- Middle top cover of a driverless sweeper; 300 a year, little money for tools.
- Datum: x from the machine's middle, y ahead of the rear axle, z above the floor.
- Outer surface, given: crown z 1,040 at y 370; radii 3,300 ahead, 6,400 behind and 2,000 across; wide blends into the flanks.
- Edges: front y 674, rear y 104. The sides end 1 mm above a plane through y 404, z 884 that falls 23.5° forward.
- Supports below, bonded: x ±45, y 158; x ±190, y 335 and 655.
- Stop button, 22 mm, at x 0, y 158.
- Sensor bridge: M5 screws at x ±166, y 378 and 522; a lead at x 166, y 486. Two upright steel pillars, 15 mm over their corners, pass at x ±156, y 450 and mustn't touch.
- Camera housings: leads through the flanks at y 520, z 955.
- Rain and sun.

This is a large, gently curved shell with a small tool budget, so it is formed from ABS sheet, with a wall of 4 mm. The blends suit forming: the sheet stretches over no sharp corner. Plain ABS chalks and turns brittle in the sun, so the sheet must be ordered with a co-extruded ASA layer, and formed with that layer outside.

The side edges lie in one tilted plane. I therefore form and trim the cover square to that plane and not to the floor. The flanks then draw without undercut, and the tool stands on a flat base.

All openings are cut after forming. The stop button gets 22.5 mm; it sits between the two rear supports, so a blow on it goes into the frame. The bridge's screws get 5.5 mm and leads 14.

The pillars get 20 mm holes, bored upright. That leaves 2.5 mm all round, so the roof can grow with heat without pushing the sensor. The side camera openings are 25 mm.

The part in FreeCAD (millimetres):

```python
"""Roof.

It is built at the brief's datum, but the result lies in the frame of its trim plane: the origin is at x 0, y 404, z 885.1 of the machine, and z leans 23.5 degrees forward.
"""

import math
import FreeCAD as App
import Part
from FreeCAD import Vector

X, Y, Z = Vector(1, 0, 0), Vector(0, 1, 0), Vector(0, 0, 1)
SIDES = (1, -1)
FLANK_X, FLANK_Y, FLANK_Z, FLANK_RZ, FLANK_RY, FLANK_BLEND = 462, 250, 310, (1980, 3600), 5900, 54
NOSE_Y, NOSE_Z, NOSE_RZ, NOSE_RX, NOSE_BLEND = 1275, 380, (830, 2400), 2000, 62
TAIL_Y, TAIL_Z, TAIL_RZ, TAIL_RX, TAIL_BLEND = -319, 450, (1400, 20000), 6600, 27
ROOF_Z, ROOF_Y, ROOF_RY, ROOF_RX, ROOF_BLEND = 1040, 370, (3300, 6400), 2000, 28
ARCH_Y, ARCH_Z, ARCH_R, ARCH_LIP, ARCH_DIP = 12, 150, 178, 85, 11
FENDER_R, FENDER_RUN, FENDER_RISE = 660, 80, 4
TUCK, TUCK_Z, TUCK_Y, TUCK_RUN = 16, 290, 990, 100  # the nose tucks in along its foot
BROW_Y, BROW_Z, BROW_SIZE, BROW_RISE = -194, 996, (60, 36), 9  # swelling round the rear camera
GRIP_Y, GRIP_SIZE, GRIP_DIP = -35, (32, 26), 7  # the service lid lifts straight off by a knob that stands in this dip
WALL = 4
SEAM = 2
TAIL_SEAM = -165
ROOF_SEAM = 100
HOOD_SEAM = 676
PEAK = (404, 884)  # top cover, roof, belt and side panel meet here
BELT_SLOPE = 23.5
LAP = 14  # the lines that find the front edge start twice this far below the sloping seam
BAR_TOP = 971
STOP_Y = 158
LEAD_D = 14
EAR_Y = 520
EAR_Z = 955
BRIDGE_Y = 450
BRIDGE_SCREWS, BRIDGE_LEAD = (166, 72), (166, 36)
PILLAR_X = 156
PILLAR_HOLES = (14, 20)


def drill(places, d, depth=12):
    """Cylinders for holes at places (point and outward direction), as far above the point as below it."""
    return [Part.makeCylinder(d / 2, 2 * depth, point - out * depth, out) for point, out in places]


def crown(offset, radius):
    ahead, behind = radius if isinstance(radius, tuple) else (radius, radius)
    return offset * offset / (2 * (ahead if offset > 0 else behind))


def ramp(t):
    t = min(max(t, 0), 1)
    return t * t * t * (10 - 15 * t + 6 * t * t)


def outside(x, y, z):
    """Positive outside the body, negative inside, and nought on its surface."""
    arch = ARCH_DIP * ramp((ARCH_R + ARCH_LIP - math.hypot(y - ARCH_Y, max(z - ARCH_Z, 0))) / (1.4 * ARCH_LIP)) * ramp((y - TAIL_SEAM + ARCH_LIP - 20) / 200)
    fender = FENDER_RISE * ramp((FENDER_R - math.hypot(y, z)) / FENDER_RUN) * ramp((y - FLANK_Y + FENDER_RUN) / FLANK_Y)
    tuck = TUCK * ramp((TUCK_Z - z) / TUCK_RUN) * ramp((y - TUCK_Y) / TUCK_RUN)
    flank = FLANK_X - crown(z - FLANK_Z, FLANK_RZ) - crown(y - FLANK_Y, FLANK_RY) - arch + fender - tuck
    nose = NOSE_Y - crown(z - NOSE_Z, NOSE_RZ) - crown(x, NOSE_RX) - tuck
    tail = TAIL_Y + crown(z - TAIL_Z, TAIL_RZ) + crown(x, TAIL_RX)
    roof = ROOF_Z - crown(y - ROOF_Y, ROOF_RY) - crown(x, ROOF_RX) - GRIP_DIP * math.exp(-(x / GRIP_SIZE[0]) ** 2 - ((y - GRIP_Y) / GRIP_SIZE[1]) ** 2)
    brow = BROW_RISE * math.exp(-(x / BROW_SIZE[0]) ** 2 - ((y - BROW_Y) ** 2 + (z - BROW_Z) ** 2) / BROW_SIZE[1] ** 2)
    beyond = ((x - flank) / FLANK_BLEND, (-x - flank) / FLANK_BLEND, (y - nose) / NOSE_BLEND, (tail - y) / TAIL_BLEND, (z - roof) / ROOF_BLEND)
    return ROOF_BLEND * math.log(sum(map(math.exp, beyond))) - brow


def normal(x, y, z, step=0.01):
    here = outside(x, y, z)
    slope = (outside(x + step, y, z) - here, outside(x, y + step, z) - here, outside(x, y, z + step) - here)
    size = math.hypot(*slope)
    return [s / size for s in slope]


def onto(start, way, depth=0, run=0):
    """Where a line from inside the body comes to lie at a depth under its surface."""
    start, way, levels = tuple(start), tuple(way), [depth] if run else dict.fromkeys((0, depth))

    def miss(run, depth):
        point = [s + w * run for s, w in zip(start, way)]
        return outside(*([p + depth * n for p, n in zip(point, normal(*point))] if depth else point))

    while run % 60 == 0 and miss(run, 0) < 0:
        run += 60
    for level in levels:
        last, last_miss = run - 5, miss(run - 5, level)
        while abs(now := miss(run, level)) > 1e-4:
            last, last_miss, run = run, now, run - now * (run - last) / (now - last_miss)
    return Vector(*start) + Vector(*way) * run


def seat(start, way):
    """The place on the surface that a line meets, with the direction that points out."""
    point = onto(start, way)
    return point, Vector(*normal(*point))


def flank_seat(spot, side=1):
    return seat((0, *spot), X * side)


TOP = ((0, 150, 540), X, Z, (-68, 62), (-80, 80), 66, 81)


def sections(depth):
    """The curve of each section of the top, at a depth under the surface."""
    pivot, axis, middle, fan, span, count, points = TOP
    turns, found = [math.radians(span[0] + (span[1] - span[0]) * i / (points - 1)) for i in range(points)], []
    for k in range(count):
        out = App.Rotation(axis, fan[0] + (fan[1] - fan[0]) * k / (count - 1)).multVec(middle)
        hub, spots, runs = Vector(*pivot) + out * 60, [], [0, 0]
        for t in turns:
            spots.append(onto(hub, out * math.cos(t) + axis * math.sin(t), depth, runs[-2] and 2 * runs[-1] - runs[-2]))
            runs.append(hub.distanceToPoint(spots[-1]))
        curve = Part.BSplineCurve()
        curve.interpolate(Points=spots, Parameters=[float(i) for i in range(points)])
        found.append(curve)
    return found


def skin(top, bottom):
    """The layer of the top between two depths."""
    wires = []
    for a, b in zip(sections(top), sections(bottom)):
        ends = Part.LineSegment(a.EndPoint, b.EndPoint), Part.LineSegment(b.StartPoint, a.StartPoint)
        wires.append(Part.Wire([a.toShape(), ends[0].toShape(), b.toShape(), ends[1].toShape()]))
    return Part.makeLoft(wires, True, False, False, 8)


def panel(shape, view, top=0, bottom=WALL):
    """The part of the skin that lies within an outline, beyond the plane that this is drawn on."""
    return shape.extrude(Z * 700).transformed(view.toMatrix()).common(skin(top, bottom))


def belt_z(y, up=0):
    """Height of the sloping seam that runs round the front, or of a line above it."""
    return PEAK[1] - (y - PEAK[0]) * math.tan(math.radians(BELT_SLOPE)) + up / math.cos(math.radians(BELT_SLOPE))


def belt_plane(up=0, y=PEAK[0]):
    return App.Placement(Vector(0, y, belt_z(y, up)), App.Rotation(X, -BELT_SLOPE))


def seen(view, *seams):
    """The outline that seams (runs of arcs through three, five, seven ... points) and single corners make in a view."""
    runs = []
    for seam in seams:
        local = [view.inverse().multVec(p) for p in seam]
        runs.append([Vector(p.x, p.y, 0) for p in local])
    edges = []
    for run, following in zip(runs, runs[1:] + runs[:1]):
        edges += [Part.Arc(*run[k:k + 3]).toShape() for k in range(0, len(run) - 2, 2)]
        edges.append(Part.LineSegment(run[-1], following[0]).toShape())
    return Part.Face(Part.Wire(edges))


BELT_VIEW = belt_plane(SEAM / 2)


def laid(part, view):
    """A cover that lies aslant, in the frame of its own view."""
    return part.transformed(view.inverse().toMatrix())


def hood_seam(y):
    """Where hood and roof meet, from the right flank over the crown to the left."""
    start = Vector(0, y, belt_z(y) - 2 * LAP)
    return [onto(start, App.Rotation(Y, -180 * k / 20).multVec(X)) for k in range(21)]


def stop_seat():
    return seat((0, STOP_Y, BAR_TOP), Z)


def bridge_screw_seats():
    return [seat((side * BRIDGE_SCREWS[0], BRIDGE_Y + end * BRIDGE_SCREWS[1], BAR_TOP), Z) for side in SIDES for end in SIDES]


def bridge_lead_seat():
    return seat((BRIDGE_LEAD[0], BRIDGE_Y + BRIDGE_LEAD[1], BAR_TOP), Z)


def over_roof(x):
    """The upright places on the roof under both feet of the bridge."""
    return [(onto((side * x, BRIDGE_Y, BAR_TOP), Z), Z) for side in SIDES]


rear, seam = onto((0, ROOF_SEAM + 2 * SEAM, BAR_TOP), Z), hood_seam(HOOD_SEAM - SEAM)
roof = panel(seen(BELT_VIEW, seam, [rear - X * FLANK_X], [rear + X * FLANK_X]), BELT_VIEW)
holes = drill([stop_seat()], 22.5)
holes += drill(bridge_screw_seats(), 5.5)
holes += drill([bridge_lead_seat()], LEAD_D)
holes += drill(over_roof(PILLAR_X), PILLAR_HOLES[1])
holes += drill([flank_seat((EAR_Y, EAR_Z), side) for side in SIDES], 25, 16)
roof = roof.cut(holes)

result = laid(roof, BELT_VIEW)
Part.show(result)
```
